- Front cross link of a crawling robot. Datum: its turning axis; -y forward; heights from the floor, mm.
- Pivots at x ±50, y 0: a 6 mm spacer stands at height 12. A 4 mm shoulder ends at 10.3, or up to 0.25 lower, with M3 thread and nut below; 1.2 kN clamp.
- M2 screws at (±25, -6.8) and (0, -15) join it to the driven plate above and to a flat arm below, at height 9, out to x ±28.25.
- Bars sweep above height 14.
- Spring holders bear on a face at y -10, M2 screws at x ±31.5 and ±41.5, height 9.5.
- Claw blades 0.5 thick lie outside x ±50, M2 screws at y -5.25 and -11, height 6, top edge at 9; no nut tool reaches the inner screw.
- Stall: 114 N from a bar at a pivot, 64 N of it across the link; 76 N rearward at a claw tip.
- Ten a year.

Screws enter this link from above, below, in front and the sides, so I mill it in one piece from 6061-T6 in two set-ups and cross-drill it. The body is 3 mm thick, from height 9 to 12, and curves forward to follow the three M2 screws.

In a stall, 64 N across a pivot, 25 mm from an outer screw, bends the body in its own plane, where it is some 7 mm deep. Under the spring holders it is 2 mm deeper, so their screws at height 9.5 have metal all round.

Each pivot hole is stepped: 4 mm for 2.3 deep, then 3.2. The shoulder never reaches the step, and the nut bears on a full face.

Lugs 3 thick hang down for the claws. Their holes are tapped, since the inner screw can't take a nut. Above each lug the body overhangs by 0.5, a ledge that takes the claw's upward thrust.

CAD program (CadQuery, mm):

```python
"""Front bow."""

import math

import cadquery as cq

LINK = 100  # cross link, pivot to pivot
THICK = 3
M2 = 2
M2_CORE = 1.6
M2_CLEAR = 2.2
M3_CLEAR = 3.2
LEAD_IN = 0.3
Z_ARM = 6
Z_BOW = Z_ARM + THICK
Z_BOW_TOP = Z_BOW + THICK
BORE = 4
PIN_SEAT = 2.3  # depth of a shoulder's seat in the bow; below it the hole narrows, so the nut bears on its whole face
POST_X, POST_Y, POST_MID = 25, -6.8, -15  # M2 screws to plate and arm: x and y of the outer two, y of the middle one
LEG_POSTS = [(-POST_X, POST_Y), (0, POST_MID), (POST_X, POST_Y)]
BOW_OUT, BOW_IN, BOW_EDGE = -18, -11.5, -10  # outer and inner arc at the middle; straight edge under the holders
BOW_WAIST, BOW_HEEL, PIVOT_BOSS = (22, -5.8), (LINK / 2, 2.2), 3.5  # two points of the inner edge; radius round a pivot
SEAT_X, SEAT_DROP = (29, 43.5), 2  # thicker stretch that takes the holder's screws
LUG_T, LUG_FROM, LUG_TO, Z_LUG = 3, 3.2, 13.2, 3.5
CLAW_T = 0.5
CLAW_SCREWS = (5.25, 11)
Z_CLAW_SCREW = 6
HOLDER_X = 36.5
HOLDER_PITCH = 10
Z_HOLDER = Z_BOW - SEAT_DROP
HOLDER_EDGE, HOLDER_TAP = 2.5, 6.5  # screws from the edge; thread depth in the bow
SIDES = (-1, 1)
INSIDE_R = 1.6  # fillet of the inside corners


def holder_screws():
    return [s * HOLDER_X + t * HOLDER_PITCH / 2 for s in SIDES for t in SIDES]


end, lug_in = LINK / 2, LINK / 2 - LUG_T
ledge = end + CLAW_T  # overhangs the lug: a ledge for the claw's back

# circle of the heel, tangent to the inner arc at the waist
waist, heel, pivot = cq.Vector(*BOW_WAIST), cq.Vector(*BOW_HEEL), cq.Vector(end, 0)
rise = waist.y - BOW_IN
inner_r = (waist.x**2 + rise**2) / (2 * rise)
normal = (waist - cq.Vector(0, BOW_IN + inner_r)).normalized()
chord = heel - waist
heel_r = chord.dot(chord) / (2 * chord.dot(normal))
heel_mid = waist + normal * heel_r

# fillet between heel and pivot boss
reach = PIVOT_BOSS + INSIDE_R
to_heel = heel_mid - pivot
gap = to_heel.Length
along = (gap**2 + reach**2 - (heel_r + INSIDE_R) ** 2) / (2 * gap)
across = math.sqrt(reach**2 - along**2)
u = to_heel.normalized()
blend = pivot + u * along + cq.Vector(u.y, -u.x) * across
heel_end = heel_mid + (blend - heel_mid) * (heel_r / (heel_r + INSIDE_R))
boss_start = pivot + (blend - pivot) * (PIVOT_BOSS / reach)

# fillet between pivot boss and ledge
ledge_x = ledge + INSIDE_R
ledge_y = -math.sqrt(reach**2 - (ledge_x - end) ** 2)
boss_end = pivot + (cq.Vector(ledge_x, ledge_y) - pivot) * (PIVOT_BOSS / reach)

# right half of the bow
half = (
    cq.Workplane("XY", origin=(0, 0, Z_BOW))
    .moveTo(-BOW_WAIST[0], BOW_WAIST[1])
    .threePointArc((0, BOW_IN), BOW_WAIST)
    .tangentArcPoint((heel_end.x, heel_end.y), relative=False)
    .tangentArcPoint((boss_start.x, boss_start.y), relative=False)
    .tangentArcPoint((boss_end.x, boss_end.y), relative=False)
    .tangentArcPoint((ledge, ledge_y), relative=False)
    .lineTo(ledge, -LUG_TO)
    .lineTo(lug_in, -LUG_TO)
    .lineTo(lug_in, BOW_EDGE - INSIDE_R)
    .tangentArcPoint((lug_in - INSIDE_R, BOW_EDGE), relative=False)
    .lineTo(SEAT_X[0], BOW_EDGE)
    .threePointArc((0, BOW_OUT), (-SEAT_X[0], BOW_EDGE))
    .close()
    .extrude(THICK)
    .intersect(cq.Workplane("XY").box(LINK, LINK, LINK, centered=(False, True, True)))
)

# thicker behind the leaf holders
seat = half.translate((0, 0, -SEAT_DROP)).intersect(
    cq.Workplane("XY", origin=(SEAT_X[0], 0, Z_HOLDER)).box(
        SEAT_X[1] - SEAT_X[0], 2 * -BOW_OUT, SEAT_DROP, centered=(False, True, False)
    )
)

# claw lugs
lug = cq.Workplane("XY", origin=(lug_in, -LUG_TO, Z_LUG)).box(
    LUG_T, LUG_TO - LUG_FROM, Z_BOW - Z_LUG, centered=False
)

link = half.union(seat).union(lug).mirror("YZ", union=True)

link = (
    link.faces(">Z")
    .workplane(origin=(0, 0, Z_BOW_TOP))
    .pushPoints(LEG_POSTS)
    .hole(M2_CLEAR, THICK)
)
link = (
    link.faces(">Z")
    .workplane(origin=(0, 0, Z_BOW_TOP))
    .pushPoints([(s * end, 0) for s in SIDES])
    .cboreHole(M3_CLEAR, BORE, PIN_SEAT, THICK)
)
link = (
    link.faces(">Z")
    .edges("%CIRCLE")
    .filter(lambda edge: abs(edge.radius() - BORE / 2) < 1e-3)
    .chamfer(LEAD_IN)
)

for d, depth in ((M2, HOLDER_TAP), (M2_CORE, BOW_HEEL[1] - BOW_EDGE)):
    link = link.cut(
        cq.Workplane("XZ", origin=(0, BOW_EDGE, Z_HOLDER + HOLDER_EDGE))
        .pushPoints([(x, 0) for x in holder_screws()])
        .circle(d / 2)
        .extrude(-depth)
    )

# tapped, for no socket fits under the bow
claw_taps = (
    cq.Workplane("YZ", origin=(lug_in, 0, Z_CLAW_SCREW))
    .pushPoints([(-y, 0) for y in CLAW_SCREWS])
    .circle(M2 / 2)
    .extrude(LUG_T)
)
link = link.cut(claw_taps).cut(claw_taps.mirror("YZ"))

result = link
```
